A tow tractor needs at least 60 litres of fuel in a bay beside its engine, and this part forms the tank's front, top and rear. It stands on a flat base 594 mm long and 306 mm wide, and flat plates close its two open sides. From the tank's middle, a filler neck of 60 mm outside and 54 mm inside diameter stands on the top 190 mm to the rear and 75 mm to the right. The fuel pickup's grommet needs a 30 mm hole 210 mm forward and 85 mm to the left. Everything, neck and cap included, must stay below the deck, 638 mm above the base, and pass an opening 695 × 320 mm. The shop has no press tools; 20 a year.

Three walls from one strip save the welds between the top and the two ends. The strip is 3 mm DC01, 290 mm wide, folded twice into an upside-down U that is 520 mm long and 460 mm high outside. A press brake makes both folds, at an inner radius of 6 mm.

With the side plates set in between its edges, the inside measures about 514 × 284 × 457 mm, or 67 litres. The top ends far enough below the deck for the neck, the cap and the pickup's hose. The 290 mm width leaves a ledge on the base for the weld and passes the opening.

The filler's hole is 54 mm, the neck's bore, so the neck stands on the sheet and is welded round its outside. The pickup's hole is cut to its grommet. Both are cut in the flat blank, before folding.

The model, in CadQuery:

```python
"""Fuel tank shell.

The origin is the middle of the base's underside, 5 mm below the shell; x runs to the rear, y to the right, z up.
"""

import cadquery as cq

FUEL_TANK = (520, 290, 460)
TANK_T = 3
TANK_BASE_T = 5
NECK_D = 60
BEND_R = 6  # inside the bends

size = FUEL_TANK
neck_at = (size[0] / 2 - 70, size[1] / 2 - 70)
union_at = (50 - size[0] / 2, 60 - size[1] / 2)

inside = (
    cq.Workplane("XY", origin=(0, 0, TANK_BASE_T))
    .box(size[0] - 2 * TANK_T, size[1], size[2] - TANK_T, centered=(True, True, False))
    .edges("|Y and >Z")
    .fillet(BEND_R)
)

result = (
    cq.Workplane("XY", origin=(0, 0, TANK_BASE_T))
    .box(*size, centered=(True, True, False))
    .edges("|Y and >Z")
    .fillet(BEND_R + TANK_T)
    .cut(inside)
    .faces(">Z")
    .workplane(origin=(0, 0, 0))
    .pushPoints([neck_at])
    .hole(NECK_D - 6, TANK_T)
    .faces(">Z")
    .workplane(origin=(0, 0, 0))
    .pushPoints([union_at])
    .hole(30, TANK_T)
)
```
